- Cushions the side of the patient's leg or hip against the turning cap on the inside of an exoskeleton's joint.
- Neighbour: a closed plastic cap, 80 mm across, with a 3 mm rounding round its edge. The cap turns about its own centre with the limb, through up to 120°.
- The leg leans on it and rubs lightly as the joint moves. No drive force passes here.
- Clothing, sweat and daily wiping; a worn piece must be easy to replace.
- Five caps on each machine are padded, which makes 150 a year.

The cap turns under the leg, so the pad is a plain round disc: it feels the same at every joint angle, and no corner can catch clothing.

Its diameter is 74 mm, exactly the flat part of the cap's face. A larger disc would hang over the rounding without support, and its edge would peel.

With no drive force to carry, 6 mm of foam is enough to soften contact with the hard cap, and it takes little room between machine and leg. I cut it from sheet with no holes or steps. It is bonded over its whole face, and a fitter can pull it off and stick on a new one.

The model, in build123d:

```python
"""Joint pad."""

from build123d import *

DISC_D = 80
DISC_EDGE = 3
JOINT_PAD_T = 6


def bore(points, d, z0, z1, plane=Plane.XY, mode=Mode.SUBTRACT):
    with Locations(plane), Locations([(x, y, (z0 + z1) / 2) for x, y in points]):
        Cylinder(d / 2, abs(z1 - z0), mode=mode)


def boss(points, d, z0, z1, plane=Plane.XY):
    bore(points, d, z0, z1, plane, Mode.ADD)


CENTRE = [(0, 0)]

with BuildPart() as part:
    boss(CENTRE, DISC_D - 2 * DISC_EDGE, 0, JOINT_PAD_T)

result = part.part
```
